Design the road wheel for an indoor toy car, 800,000 a year. Its outer face is the side the buyer sees, so it should look cheerful. Depths run inward from that face.

- Axle: 2 mm hardened steel. Its end lies 3.6 mm deep, and a knurl standing 0.05 mm proud runs from 4.4 to 10.6 mm. The wheel must find its own depth on it.
- Tyre: soft, 25.1 mm inside, from 0.1 to 11.4 mm deep, with an inner ridge 4 mm wide at its crest, 0.6 mm high, centred at 5.7 mm.
- Gearbox wall: 11.9 mm deep; the wheel must not touch it.
- Loads: 52 N upward at the tyre's middle when a hand leans on the car, and 152 N mm of torque when a child twists the wheel.

White ABS, injection moulded, gives a coloured face without paint. The rim is 25.5 mm across, so the tyre is stretched by 0.4 mm and grips. A groove 0.6 mm deep takes the tyre's ridge; two slides in the mould form it. Under the groove the barrel is still about 1.3 mm thick; the web between the petals is 1.1 to 1.2 mm.

The hub has a blind bore 7.6 mm long that ends 3.6 mm deep, so the press stops when the axle meets its floor. The bore is 1.97 mm, only 0.03 mm under the shaft, because a tighter ABS hub could crack; the knurl bites in and carries the torque. The hub is 4.6 mm across at its end, which leaves a 1.3 mm wall. It ends 11.2 mm deep and clears the gearbox by 0.7 mm, with room for a gate mark.

For looks, five petals of 1 mm ribs stand in a dished face inside a flat 1.9 mm ring.

The model, in FreeCAD:

```python
"""Wheel. Its outer face lies on z = 0 and inward is -z; WHEEL_X and AXLE_X count from the car's middle."""

import math
import FreeCAD as App
import Part
from FreeCAD import Vector

DRAFT = 1  # sets the hub's taper, which comes to 1.4 degrees
WALL = 1.3  # nominal; the web's sloping faces leave 1.1 to 1.2
LEAD_IN = 0.3
TYRE_W = 11.4
WHEEL_X = 27.8  # outer face
RIM_D = 25.5
RIM_BAND = 1.9  # flat ring round the petals
BEAD_W = 4  # groove in the rim
BEAD_H = 0.6
DISH = 0.7  # the hub lies this far below the rim
POCKET = 1.3  # depth between the petals
PETALS = 5
PETAL = [(4.2, 19), (8.2, 22), (11.2, 10)]  # one rib of a petal: radius, and angle from the petal's middle
PETAL_RIB = 1
HUB_RING_D = (7, 9)
HUB_CAP_D = (3.6, 5.6)  # the ring is thick enough to fill
HUB_CAP_SINK = 0.3
HUB_GROOVE = 1.5
HUB_RECESS = 1.8
HUB_D = 4.6  # behind the web
HUB_END = 11.2  # behind the face; it runs 0.7 clear of the gearbox, which leaves room for the gate's stub
AXLE_D = 2
AXLE_X = (4.2, 24.2)
WHEEL_PRESS = 0.03  # small, because a tighter ABS hub could crack


def tan(angle):
    return math.tan(math.radians(angle))


def polar(radius, angle):
    return radius * math.cos(math.radians(angle)), radius * math.sin(math.radians(angle))


def turned(points):
    """A solid of revolution about z from its half section."""
    section = [Vector(r, 0, z) for r, z in points]
    face = Part.Face(Part.makePolygon(section + section[:1]))
    return face.revolve(Vector(0, 0, 0), Vector(0, 0, 1), 360)


def slot(a, b, width, depth):
    """A round-ended bar from a to b, going down from z = 0."""
    length, r = (b - a).Length, width / 2
    edges = [
        Part.LineSegment(Vector(0, -r, 0), Vector(length, -r, 0)),
        Part.Arc(Vector(length, -r, 0), Vector(length + r, 0, 0), Vector(length, r, 0)),
        Part.LineSegment(Vector(length, r, 0), Vector(0, r, 0)),
        Part.Arc(Vector(0, r, 0), Vector(-r, 0, 0), Vector(0, -r, 0)),
    ]
    bar = Part.Face(Part.Wire([e.toShape() for e in edges])).extrude(Vector(0, 0, -depth))
    angle = math.degrees(math.atan2(b.y - a.y, b.x - a.x))
    bar.Placement = App.Placement(a, App.Rotation(Vector(0, 0, 1), angle))
    return bar


def petal(depth):
    """Two bent ribs, one each side of the x axis."""
    line = [Vector(*polar(r, a), 0) for r, a in PETAL]
    bars = [slot(a, b, PETAL_RIB, depth) for a, b in zip(line, line[1:])]
    rib = bars[0].multiFuse(bars[1:]).removeSplitter()
    return [rib, rib.mirror(Vector(0, 0, 0), Vector(0, 1, 0))]


def bead(radius):
    """The barrel's line over the tyre groove, from the outer face inward."""
    outer, inner = (BEAD_W - TYRE_W) / 2, -(BEAD_W + TYRE_W) / 2
    return [(radius, outer + BEAD_H), (radius - BEAD_H, outer), (radius - BEAD_H, inner), (radius, inner - BEAD_H)]


rim, band = RIM_D / 2, RIM_D / 2 - RIM_BAND
ring, cap = [d / 2 for d in HUB_RING_D], [d / 2 for d in HUB_CAP_D]
bore, bore_end = (AXLE_D - WHEEL_PRESS) / 2, AXLE_X[1] - WHEEL_X
floor, web, ease = DISH + POCKET, DISH + POCKET + WALL, 0.1

envelope = turned([(ring[1] - 0.4, -DISH), (ring[1], -DISH), (band, -ease), (rim - 1, -ease), (rim - 1, -floor), (ring[1] - 0.4, -floor - 0.5)])
ribs = [rib.common(envelope) for rib in petal(web)]
petals = [rib.rotated(Vector(0, 0, 0), Vector(0, 0, 1), i * 360 / PETALS) for i in range(PETALS) for rib in ribs]

wheel = turned([
    (0, -HUB_RECESS), (cap[0] - ease, -HUB_RECESS), (cap[0], -HUB_CAP_SINK), (cap[1] - ease, -HUB_CAP_SINK), (cap[1], -HUB_GROOVE),  # hollow cap
    (ring[0] - ease, -HUB_GROOVE), (ring[0], -DISH), (ring[1], -DISH), (ring[1] + ease, -floor),  # hub ring
    (band - ease, -POCKET - ease), (band, 0), (rim - LEAD_IN, 0), (rim, -LEAD_IN),  # dished web and rim band
    *bead(rim), (rim, LEAD_IN - TYRE_W), (rim - LEAD_IN, -TYRE_W), (band + ease, -TYRE_W), (band - ease, DISH - web),  # barrel
    (HUB_D / 2 + HUB_END * tan(DRAFT), -web), (HUB_D / 2, -HUB_END),  # hub
    (bore + LEAD_IN, -HUB_END), (bore, LEAD_IN - HUB_END), (bore, bore_end), (0, bore_end),
])

result = wheel.multiFuse(petals).removeSplitter()
Part.show(result)
```
